Four of these hold a guard plate above the bumper carrier of a driverless truck. The carrier's top face lies 58 mm above the floor and the plate's underside 96 mm. An M6 screw passes down through the plate and the spacer into a thread in the carrier, and clamps all three with up to 8 kN. The place is open to dust and floor cleaning, and the spacer must not rise above the plate, where a scanner looks out. At 300 trucks a year, 1,200 are needed.

The spacer only takes the screw's clamping force, so a piece of tube, cut square, is all it needs to be. I saw it from S235 tube of 12 mm diameter and 2.5 mm wall, 38 mm long to match the gap between carrier and plate.

The bore of 7 mm leaves an M6 screw 0.5 mm all round, enough to drop in freely, while the spacer still stays centred under the screw's head. The ring has a section of 75 mm², so 8 kN presses it with 107 MPa, less than half the yield strength. It is painted against the floor's moisture. It ends under the plate, clear of the scanner's view.

CAD program (CadQuery, mm):

```python
"""Lower spacer. Its foot is at z = 0, on the carrier's top face, 58 mm above the floor."""

import cadquery as cq

SKIRT_LOW = 58
GUARD_Z = (96, 152)
SPACER_D = 12
SPACER_WALL = 2.5

bore_d = SPACER_D - 2 * SPACER_WALL
high = GUARD_Z[0] - SKIRT_LOW

result = cq.Workplane("XY").circle(SPACER_D / 2).circle(bore_d / 2).extrude(high)
```
